A picker robot's rods hang on balls, and this piece is one ball with its mounting. It screws into an M8 thread, 15 mm deep, in an aluminium face, and the ball's centre stands 24 mm from that face. It is tightened to 18 N m, with thread-locking compound. A dry plastic cup with a 12.12 mm socket runs on it and tilts 48 degrees every way; the cup's mouth is 14.1 mm across, 1.2 mm past the ball's centre towards the face. In a crash the cup can push 1,200 N across the ball before it slips off. The joint swings at every pick in a damp hall, and we need 1,800 a year.

The neck decides this part. At 48 degrees the cup's mouth comes within 3.8 mm of the stud's axis, so a 5.4 mm neck leaves about 1.1 mm. At 1,200 N the neck sees 1,200 × 7 / 15.5 = 542 MPa. Tempered 420 bar yields at 600, and an induction-hardened skin over ball and neck adds to that. A softer stainless would bend.

Below the neck a cone widens to a 13 mm collar, so the section grows faster than the bending moment. The collar seats on the aluminium, and two flats 11 mm apart take a spanner. Behind the M8 thread a 6.4 mm relief with 0.5 mm fillets lets the collar seat fully. It has to: at the face the crash bends the stud with 1,200 × 24 = 28,800 N mm, and the relief alone would see 28,800 / 25.7 = 1,120 MPa. Tightened to 18 N m, the stud presses its collar down with about 11 kN, and tipping that over its rim takes some 11 × 6.5 = 72 N m. A loose stud breaks at the relief, before the neck bends.

The stud is turned in one piece, hardened, and the 12 mm ball is ground last, because its surface sets how fast the dry cup wears. A 1.5 mm fillet joins ball and neck.

CAD program (CadQuery, mm):

```python
"""Ball stud."""

import cadquery as cq

PAIR = 106  # between the two balls of a pair
BAR = 58  # between the faces that carry a pair of studs
BALL_D, STUD_NECK, NECK_FILLET, NECK_FROM = 12, 5.4, 1.5, 17
STUD_COLLAR, STUD_COLLAR_L, STUD_FLATS, FLATS_FROM = 13, 8, 11, 1.5
STUD_THREAD = 13
STUD_RELIEF = (6.4, 2.5)
RELIEF_FILLET = 0.5
STUD_REACH = (PAIR - BAR) / 2


def turned(corners):
    """Revolves a half section of (radius, z) about Z."""
    return cq.Workplane("XZ").polyline(corners).close().revolve(360, (0, 0), (0, 1))


def stud_section():
    """From the thread's tip to the ball's neck."""
    root, relief = STUD_RELIEF[0] / 2, STUD_RELIEF[1]
    screw = [(root, -STUD_THREAD), (4, 4 - root - STUD_THREAD), (4, -relief), (root, -relief), (root, 0)]
    return screw + [(STUD_COLLAR / 2, 0), (STUD_COLLAR / 2, STUD_COLLAR_L), (STUD_NECK / 2, NECK_FROM)]


stud = turned([(0, -STUD_THREAD), *stud_section(), (STUD_NECK / 2, STUD_REACH), (0, STUD_REACH)])
stud = (
    stud.edges("%CIRCLE")
    .filter(lambda e: -STUD_RELIEF[1] - 0.01 < e.Center().z < 0.01 and e.radius() < STUD_RELIEF[0] / 2 + 0.01)
    .fillet(RELIEF_FILLET)
)
stud = stud.union(cq.Workplane(origin=(0, 0, STUD_REACH)).sphere(BALL_D / 2))
stud = (
    stud.edges("%CIRCLE")
    .filter(lambda e: NECK_FROM + 1 < e.Center().z < STUD_REACH - BALL_D / 3)
    .fillet(NECK_FILLET)
)
flats = (
    cq.Workplane(origin=(0, 0, FLATS_FROM))
    .pushPoints([(0, s * (STUD_FLATS + STUD_COLLAR) / 2) for s in (-1, 1)])
    .rect(STUD_COLLAR, STUD_COLLAR)
    .extrude(NECK_FROM - FLATS_FROM)
)

result = stud.cut(flats)
```
